- Datum: hinge bolt axis, with the arm raised; x outward, z up, mm.
- The part is the swinging half of a drone arm's fold hinge. It turns 100° down, by hand.
- It turns in a fork with an 18.3 gap, on a 6 mm bolt, in two plastic bushes: 8 outside, 5 deep, with 12 x 1 flanges.
- Its face meets the fork's at x = 0.
- It holds a 30 mm arm tube, axis z = 28, from x = 10 outward. A 4 mm rivet enters from above at x = 37, and cables pass in a bush for a 24 mm hole.
- It carries a latch 16 wide on a 4 mm pin, 26 long, at x = 8, z = 57. A 5 mm spring stands under the latch at x = 16, from z = 44.5. Shut, the latch rests its toe at z = 49; open, it rests its tail at x = 20, z = 49.
- It carries a rubber buffer, 15 x 15, with an M4 x 10 stud. With the arm at 100°, this meets the fork's underside at x = -24, z = 11.
- Loads: rotor thrust 80 N at x = 342; a dropped arm, 1.1 kN on the buffer.
- Rain and grit; 600 a year.

A dropped arm is the hard case here, because thrust only presses the faces together. The buffer's 1.1 kN acts on a heel below the bolt, 16 mm wide, which tapers from 8 mm thick at its tip to about 6.6 at its root. The root is some 12 mm from the buffer, so it bends with 13 N m, or 110 MPa. 6061 takes that, and milling suits a shape with features on so many sides.

The knuckle is 16 mm wide, which leaves 1 mm a side for the bush flanges and 0.3 mm of play. One 8 mm bore runs straight through, so both bushes line up.

On top, a 26 mm lug is slotted 16.4 mm wide for the latch. The 4.8 mm cheeks hold its pin, and the slot's floor gives the latch something to stop on. A 6 mm pocket keeps the spring in place.

A 35 mm barrel grips the arm tube by an M4 screw across a sawn slit. That slit takes a 50 mm saw with a 13 mm bore and 20 mm collars. The saw's axis stops at x = 40, z = -8, where the collars clear the pinch ear by 0.5 mm and the teeth clear the heel by 2 mm. A 40 mm saw's axis would pass only 5.5 mm under the ear, which leaves 0.5 mm round its 10 mm bore for the collars.

CAD program (FreeCAD, mm):

```python
"""Hinge tongue."""

import math
import FreeCAD as App
import Part
from FreeCAD import Vector


def sin(degrees):
    return math.sin(math.radians(degrees))


def cos(degrees):
    return math.cos(math.radians(degrees))


def polar(radius, degrees):
    return radius * cos(degrees), radius * sin(degrees)


CLEAR = {3: 3.4, 4: 4.5, 6: 6.6}  # clearance holes by thread
LEAD_IN = 0.5  # chamfer at the mouth of a socket
BLEND = 4.5  # inside corners that the cutter leaves
CLAMP_L = 54
TUBE_D = 30
SOCKET_PLAY = 0.15
RIVET_HOLE = 4.1
RIVET_AT = CLAMP_L / 2
AXIS_UP = 28
FOLD_STOP = 100
BARREL_D = 35
BARREL_L = 48
FLANGE_T = 10
FLANGE_W = 36
CABLE_BORE = 24
KEEL_W, KEEL_DROP, PINCH_DROP, PINCH_L = 16, 8, 4, 10  # the pinch ear under a barrel
SLIT_W, SAW_D, SLIT_IN, SLIT_RUN, TONGUE_SLIT_RUN = 1.5, 50, 4, 18, 8  # the slit reaches SLIT_IN into the bore, and in the tongue stops short of the heel; the saw's 20 mm collars pass under the pinch ear
KNUCKLE_R = 6.5
ROOF_Z = 11
TONGUE_NECK = 12
PIVOT_BUSH = (8, 6)
BUFFER, BUFFER_STUD, BUFFER_AT, HEEL_L, HEEL_T = (15, 15), (4, 10), 24, 33, 8  # takes an arm's fall of 2.8 J with 1.1 kN, 27 N m
EAR_H = 62
PIN_HOLE = 3.98
PIN_Z = 57
LATCH_X = 8
LUG_W, LUG_L, LUG_FLOOR, LUG_CREST = 26, 20, 49, 11
LATCH_W = 16
LATCH_PLAY = 0.2
SPRING_X = 16
SPRING_Z = 44.5
SPRING_SEAT = 6
X, Y, Z = Vector(1, 0, 0), Vector(0, 1, 0), Vector(0, 0, 1)


def line(a, b):
    return Part.LineSegment(a, b).toShape()


def arc(a, b, c):
    return Part.Arc(a, b, c).toShape()


def outline(corners):
    """A face in the XZ plane through (x, z) or (x, z, radius) corners."""
    points, spots, edges = [Vector(c[0], 0, c[1]) for c in corners], [], []
    for k, c in enumerate(corners):
        p, radius = points[k], c[2] if len(c) > 2 else 0
        a, b = (points[k - 1] - p).normalize(), (points[(k + 1) % len(points)] - p).normalize()
        half = math.degrees(a.getAngle(b)) / 2
        run = radius * cos(half) / sin(half)
        spots.append((p + a * run, p + (a + b).normalize() * (radius / sin(half) - radius) if radius else None, p + b * run))
    for k, (start, middle, end) in enumerate(spots):
        if middle is not None:
            edges.append(arc(start, middle, end))
        edges.append(line(end, spots[(k + 1) % len(spots)][0]))
    return Part.Face(Part.Wire(edges))


def bore(d, start, way, depth):
    return Part.makeCylinder(d / 2, depth, start, way)


def lead_in(d, mouth, way):
    return Part.makeCone(d / 2 + LEAD_IN, d / 2, LEAD_IN, mouth, way)


def socket_bore(d, mouth, way, depth):
    """The seat of a tube, with its lead-in."""
    return [bore(d + SOCKET_PLAY, mouth, way, depth), lead_in(d + SOCKET_PLAY, mouth, way)]


def barrel_section(d, lug=None):
    """A barrel with its keel toward -z, and a lug (width, height) toward +z."""
    r = d / 2

    def flank(width, height):
        """The blend from the barrel to a flank, and the flank's end, on the +y side."""
        across = width / 2 + BLEND
        centre = Vector(0, across, math.copysign(math.sqrt((r + BLEND) ** 2 - across ** 2), height))
        outward = centre * (1 / (r + BLEND))
        return outward * r, centre - (outward + Y).normalize() * BLEND, centre - Y * BLEND, Vector(0, width / 2, height)

    def other(v):
        return Vector(v.x, -v.y, v.z)

    def around(start, middle, end, tip):
        """From the barrel along one flank, across the end and back along the other flank."""
        return [arc(start, middle, end), line(end, tip), line(tip, other(tip)),
                line(other(tip), other(end)), arc(other(end), other(middle), other(start))]

    keel = flank(KEEL_W, -r - KEEL_DROP)
    edges = around(*keel)
    if lug:
        crest = [other(v) for v in flank(*lug)]
        edges.append(arc(other(keel[0]), Y * -r, crest[0]))
        edges += around(*crest)
        edges.append(arc(other(crest[0]), Y * r, keel[0]))
    else:
        edges.append(arc(other(keel[0]), Z * r, keel[0]))
    return Part.Face(Part.Wire(edges))


def pinch_hole(at, way):
    """Across a keel: clear in the near jaw, tapped M4 in the far one."""
    return [bore(CLEAR[4], at, way, KEEL_W / 2), bore(4, at, way * -1, KEEL_W / 2)]


def saw_centre(tube_d):
    """How far from a tube's axis the slitting saw's own axis runs."""
    return tube_d / 2 - SLIT_IN + SAW_D / 2


def slit(mouth, way, down, tube_d, run=SLIT_RUN):
    """The saw cut through a keel, from the mouth of the socket."""
    side = way.cross(down)
    centre = mouth + down * saw_centre(tube_d) - side * (SLIT_W / 2)
    r = SAW_D / 2
    near, far = centre - way * run, centre + way * run
    wire = Part.Wire([
        line(near + down * r, far + down * r),
        arc(far + down * r, far + way * r, far - down * r),
        line(far - down * r, near - down * r),
        arc(near - down * r, near - way * r, near + down * r),
    ])
    return Part.Face(wire).extrude(side * SLIT_W)


def turned(point, degrees):
    return point[0] * cos(degrees) - point[1] * sin(degrees), point[0] * sin(degrees) + point[1] * cos(degrees)


PINCH_X, PINCH_Z = BARREL_L - PINCH_L / 2, AXIS_UP - BARREL_D / 2 - PINCH_DROP
KNUCKLE_SIDE = KNUCKLE_R * cos(45)
RIVET_X = FLANGE_T + RIVET_AT
HEEL_Z = ROOF_Z - BUFFER[1]  # with the arm down, the heel lies level under the fork, and its buffer stands against the fork's roof
FOLDED = App.Rotation(Y, -FOLD_STOP)
BUFFER_SEAT = FOLDED.multVec(Vector(-BUFFER_AT, 0, HEEL_Z))


def keel_relief(s):
    """The pinch ear's corners in the side cut; s = 1 sets them outward of the bolt."""
    bottom = AXIS_UP - BARREL_D / 2 - KEEL_DROP
    return [(s * (BARREL_L - PINCH_L), ROOF_Z, BLEND), (s * (BARREL_L - PINCH_L), bottom, 3), (s * BARREL_L, bottom, 3)]


def tongue_side():
    throat = (HEEL_Z * sin(30) - KNUCKLE_R) / cos(30)  # where the knuckle's tangent meets the heel
    heel = [(*turned(c[:2], FOLD_STOP), *c[2:]) for c in ((throat, HEEL_Z, BLEND), (-HEEL_L, HEEL_Z, 1), (-HEEL_L, HEEL_Z - HEEL_T, 2))]
    first, last = 135, 150 + FOLD_STOP  # the knuckle's round runs between these angles
    knuckle = (*polar(KNUCKLE_R / cos((last - first) / 2), (first + last) / 2), KNUCKLE_R)
    return outline([(0, EAR_H, 3), (0, 2 * KNUCKLE_SIDE, BLEND), knuckle, *heel, (TONGUE_NECK, -HEEL_T, 20), (TONGUE_NECK, ROOF_Z, BLEND),
                    *keel_relief(1), (BARREL_L, LUG_FLOOR + 2), (LUG_L, LUG_FLOOR + 2, BLEND), (LUG_CREST, EAR_H, 4)])


barrel = barrel_section(BARREL_D).translated(Z * AXIS_UP).extrude(X * BARREL_L)
lug = barrel_section(BARREL_D, (LUG_W, EAR_H - AXIS_UP)).translated(Z * AXIS_UP).extrude(X * LUG_L)
tongue = Part.makeBox(2 * LUG_L, KEEL_W, 2 * HEEL_L, Vector(-LUG_L, -KEEL_W / 2, ROOF_Z - 2 * HEEL_L))
part = barrel.fuse(lug).removeSplitter()
part = part.fuse(tongue).removeSplitter()
side = tongue_side().translated(Y * -FLANGE_W).extrude(Y * (2 * FLANGE_W))
part = part.common(side).removeSplitter()

latch_w = LATCH_W + 2 * LATCH_PLAY
mouth = Vector(BARREL_L, 0, AXIS_UP)
cuts = [Part.makeBox(2 * BARREL_L, latch_w, EAR_H, Vector(-BARREL_L, -latch_w / 2, LUG_FLOOR))]
cuts += socket_bore(TUBE_D, mouth, X * -1, BARREL_L - FLANGE_T)
cuts.append(bore(CABLE_BORE, mouth, X * -1, BARREL_L))
cuts.append(bore(PIVOT_BUSH[0], Vector(0, -KEEL_W / 2, 0), Y, KEEL_W))
for way in (Y, Y * -1):
    cuts.append(lead_in(PIVOT_BUSH[0], way * (KEEL_W / 2), way * -1))
cuts.append(bore(PIN_HOLE, Vector(LATCH_X, -LUG_W / 2, PIN_Z), Y, LUG_W))
cuts.append(lead_in(PIN_HOLE, Vector(LATCH_X, LUG_W / 2, PIN_Z), Y * -1))
cuts.append(bore(BUFFER_STUD[0], BUFFER_SEAT, FOLDED.multVec(Z * -1), BUFFER_STUD[1]))
cuts.append(bore(RIVET_HOLE, Vector(RIVET_X, 0, AXIS_UP), Z, BARREL_D))
cuts.append(bore(SPRING_SEAT, Vector(SPRING_X, 0, SPRING_Z), Z, EAR_H))
cuts += pinch_hole(Vector(PINCH_X, 0, PINCH_Z), Y)
cuts.append(slit(mouth, X * -1, Z * -1, TUBE_D, TONGUE_SLIT_RUN))
for tool in cuts:
    part = part.cut(tool)

result = part.removeSplitter()
Part.show(result)
```
